Wanted, 200,000 a year: the rotor of a hand-cranked grater, which carries two toothed blades and lets shreds out of its open front. On its axis, x forward, the ABS housing has a seat of 41.25 mm radius from x 55.75 to 59, then a bore of 38.3 mm radius narrowing backward by 1.5°, and a bearing of 9.75 mm radius from x −19.5 to −31. Behind that the crank's socket, 16.4 mm across and ending at x −59.1, has opposite keyways 4.4 and 5.9 wide, 9.5 mm from the axis; midway between them a catch window begins at x −35.3. Each 0.5 mm blade spans x −16 to 55.7. Its middle flat, 13.6 wide, lies 35.1 mm from the axis at x 56 and slopes with the bore; its flanks, 12.5 wide, fall by 22° and have 3.8 mm holes at x −2 and 42, 9 mm from the bends. Torque is 2.6 N m, food pressure 60 N, washing at 60 °C.

PP runs dry against the ABS housing, and one moulding gives body, bearings and drive. The flange, 82 mm across, and the 19 mm journal have 0.25 mm of play a side. A low land at the back guides the drum in and keeps the teeth off the bore.

The inside is a cone, 67 mm at the mouth and opening by 3° a side, so that tumbling shreds work outward.

Each blade lies in a pocket with 0.2 mm of play, over a window 24 by 65.5 mm. Four studs are heat-staked through its holes; they hold and drive it, with the pocket's wall behind them.

The hub has lobes 4 and 5.5 mm wide for the keyways, so the crank fits one way only. Between them a tongue, 6 mm wide, carries a button with an upright face that locks the crank until it is pressed. Tongue and slit end round, because the hub around them carries the torque.

The model, in CadQuery:

```python
"""Drum."""

from math import radians, sqrt, tan
import cadquery as cq

DRAFT = 0.6
TAPER = tan(radians(DRAFT))
MOUTH_X = 59
BORE_R, FLOOR_X, COLLAR_X = 38.3, -19.5, -31  # bore and rear bearing
CONE = 1.5  # of the housing's bore and the drum's skin
SLOPE = tan(radians(CONE))
FLANGE_R, DRUM_BORE_R = 41, 33.5
FLANGE_T, DRUM_R, BORE_CONE = 3, 36.3, 3
FLANGE_X, DRUM_BACK_X = MOUTH_X - FLANGE_T, FLOOR_X + 1
WINDOW_W, WINDOW_BACK_X, WINDOW_FRONT_X = 24, -11, 54.5
BLADES = 2
LAND_R, LAND_W = 36, 1.6  # guides the drum in and keeps its teeth off the bore
DRUM_FLOOR, JOURNAL_R, HUB_R, HUB_BORE_R, HUB_END_X = 3.5, 9.5, 8, 5.2, -58.5
LOBE_WS, LOBE_R, HUB_TURN = (4, 5.5), 9.3, 90  # drive lobes, unequal so that the crank goes on one way only
LOBE_ROUND = 0.6
CATCH_X, TONGUE_L, TONGUE_W, BUTTON_L, BUTTON_R = -35.5, 20, 6, 7, 9.1  # locks the crank on
TONGUE_GAP, TONGUE_END_R = 1.2, 2.5  # tongue, slit and the crank's window end round, as hub and socket carry the torque
SHEET = 0.5
FACET_R, FACET_TURN, FLANK_W, STUD_EDGE = 35.1, 22, 12.5, 3.5
FACET_W = 2 * FACET_R * tan(radians(FACET_TURN / 2))
BLADE_BACK_X, BLADE_FRONT_X = -16, 55.7
STUD_XS, STUD_D, STUD_TIP_D, STUD_H = (-2, 42), 2.8, 2.4, 4.2  # as moulded
STUD_HOLE_D, STUD_HEAD_D, STUD_HEAD_H = 3.8, 5.4, 0.75  # as staked


def turned(*points, rounds=()):
    """A body of revolution from (x, radius) points; rounds: (index of a point, radius)."""
    profile = cq.Sketch().polygon([*points, points[0]])
    for index, radius in rounds:
        corner = cq.selectors.NearestToPointSelector((*points[index], 0))
        profile = profile.reset().vertices(corner).fillet(radius)
    return cq.Workplane("XZ").placeSketch(profile.reset()).revolve(360, (0, 0, 0), (1, 0, 0))


def cone(x0, r0, x1, r1):
    """A cone along X."""
    return turned((x0, 0), (x0, r0), (x1, r1), (x1, 0))


def facet(k, x=0, y=0):
    """A place on the blade's underside. Facet 0 is the middle one, and k counts toward +y."""
    return cq.Location((0, 0, 0), (1, 0, 0), -k * FACET_TURN) * cq.Location((x, y, FACET_R))


def blade_line(play=0):
    """The corners of the blade's underside as (y, z)."""
    places = [facet(0, y=FACET_W / 2), facet(1, y=FLANK_W + play - FACET_W / 2)]
    half = [place.toTuple()[0][1:] for place in places]
    return [(-y, z) for y, z in reversed(half)] + half


def stud_places():
    return [facet(side, x, side * (FLANK_W - STUD_EDGE - FACET_W / 2)) for side in (-1, 1) for x in STUD_XS]


def blade_seats():
    """Where the blades lie on the drum: they slope with its skin."""
    slope = (
        cq.Location((FLANGE_X, 0, FACET_R))
        * cq.Location((0, 0, 0), (0, 1, 0), -CONE)
        * cq.Location((-FLANGE_X, 0, -FACET_R))
    )
    return [cq.Location((0, 0, 0), (1, 0, 0), k * 360 / BLADES) * slope for k in range(BLADES)]


def drum_bore():
    """A cone that opens toward the mouth: tumbling shreds move about 10 mm outward at each turn."""
    floor_x = DRUM_BACK_X + DRUM_FLOOR
    floor_r = DRUM_BORE_R - (MOUTH_X - floor_x) * tan(radians(BORE_CONE))
    return turned((floor_x, 0), (floor_x, floor_r), (MOUTH_X, DRUM_BORE_R), (MOUTH_X, 0), rounds=[(1, 2)])


def lobed(*levels):
    """The drum's hub or the crank's socket, through levels of (x, inset). Its draft narrows it toward the back."""
    sections = []
    for x, inset in levels:
        inset += (COLLAR_X - x) * TAPER
        r, tip = HUB_R - inset, LOBE_R - inset
        shoulder = tip - LOBE_ROUND
        halves = [width / 2 - inset for width in LOBE_WS]
        roots = [sqrt(r**2 - half**2) for half in halves]
        section = cq.Workplane("YZ", origin=(x, 0, 0)).moveTo(roots[0], -halves[0])
        for i, side in enumerate((1, -1)):
            half, root = halves[i], roots[i]
            flat = half - LOBE_ROUND
            section = (
                section.lineTo(side * shoulder, -side * half)
                .tangentArcPoint((side * tip, -side * flat), relative=False)
                .lineTo(side * tip, side * flat)
                .tangentArcPoint((side * shoulder, side * half), relative=False)
                .lineTo(side * root, side * half)
                .threePointArc((0, side * r), (-side * roots[1 - i], side * halves[1 - i]))
            )
        sections.append(section.close().val())
    return cq.Workplane(obj=cq.Solid.makeLoft(sections, True))


def hub_bore():
    return cone(HUB_END_X, HUB_BORE_R, DRUM_BACK_X, HUB_BORE_R - 0.4)


def hub():
    """Its tip tapers to find bearing and socket. A tongue carries a square-backed button, which locks the crank until it is pressed"""
    ramp_x = CATCH_X - BUTTON_L
    button = turned(
        (ramp_x, 0), (ramp_x, HUB_R - 0.3), (ramp_x + 3, BUTTON_R), (CATCH_X, BUTTON_R), (CATCH_X, 0)
    ).intersect(cq.Workplane().box(-2 * HUB_END_X, TONGUE_W, BUTTON_R + 1, centered=(True, True, False)))
    tongue = (
        cq.Workplane(origin=(CATCH_X - 2 * TONGUE_L, 0, 0))
        .box(2 * TONGUE_L, TONGUE_W, BUTTON_R, centered=(False, True, False))
        .edges("|Z")
        .fillet(TONGUE_END_R)
    )
    slit = (
        cq.Workplane(origin=(CATCH_X - TONGUE_L, 0, 0))
        .box(TONGUE_L + TONGUE_GAP, TONGUE_W + 2 * TONGUE_GAP, BUTTON_R, centered=(False, True, False))
        .edges("|Z and >X")
        .fillet(TONGUE_END_R + TONGUE_GAP)
        .edges("|Z and <X")
        .fillet(TONGUE_GAP - 0.1)
        .cut(tongue)
    )
    return button.union(lobed((COLLAR_X, 0), (HUB_END_X + 2.5, 0), (HUB_END_X, 1))).cut(slit)


staked = True

line = blade_line(0.2)
edge_y = line[-1][0] + (BORE_R - line[-1][1]) * tan(radians(FACET_TURN))  # the pocket's walls stand square to the blade
studs = [seat * place for seat in blade_seats() for place in stud_places()]
land_x = DRUM_BACK_X + LAND_W
# The blade's studs hold it down and drive it, and the pocket's wall backs them up
pocket = (
    cq.Workplane("YZ", origin=(BLADE_FRONT_X + 0.2, 0, 0))
    .polyline([*line, (edge_y, BORE_R), (-edge_y, BORE_R)])
    .close()
    .extrude(BLADE_BACK_X - BLADE_FRONT_X - 0.4)
)
opening = cq.Sketch().rect(WINDOW_FRONT_X - WINDOW_BACK_X, WINDOW_W).vertices().fillet(1.5).reset()
window = pocket.union(
    cq.Workplane(origin=((WINDOW_BACK_X + WINDOW_FRONT_X) / 2, 0, DRUM_R))
    .placeSketch(opening)
    .extrude(-9, taper=CONE + 1)
)

drum = (
    turned(
        (COLLAR_X, 0), (COLLAR_X, JOURNAL_R), (DRUM_BACK_X, JOURNAL_R + 0.12), (DRUM_BACK_X, LAND_R), (land_x, LAND_R),
        (land_x + 1, DRUM_R - (FLANGE_X - land_x - 1) * SLOPE), (FLANGE_X - 0.1, DRUM_R), (FLANGE_X + 0.1, FLANGE_R), (MOUTH_X, FLANGE_R), (MOUTH_X, 0),
        rounds=[(2, 0.6), (3, 0.8), (7, 0.5)])
    .union(hub().rotate((0, 0, 0), (1, 0, 0), HUB_TURN))
    .cut(hub_bore())
    .cut(drum_bore())
)
for seat in blade_seats():
    drum = drum.cut(cq.Workplane(obj=window.val().moved(seat)))
if staked:
    head = cq.Solid.makeCone(STUD_HEAD_D / 2, STUD_HEAD_D / 2 - 0.3, STUD_HEAD_H, cq.Vector(0, 0, SHEET))
    rivet = cq.Workplane().circle(STUD_HOLE_D / 2 - 0.02).extrude(SHEET).union(cq.Workplane(obj=head))
    for stud in studs:
        drum = drum.union(cq.Workplane(obj=rivet.val().moved(stud)))
else:
    # As moulded they stand the way the blade comes in, and pass its slanting holes with 0.25 a side
    for stud in studs:
        middle = cq.Vector(*(stud * cq.Location((0, 0, SHEET / 2))).toTuple()[0])
        out = cq.Vector(0, 0, middle.z).normalized()
        pin = cq.Solid.makeCone(STUD_D / 2, STUD_TIP_D / 2, STUD_H + 1, middle - out * 1.2, out)
        drum = drum.union(cq.Workplane(obj=pin))

result = drum
```
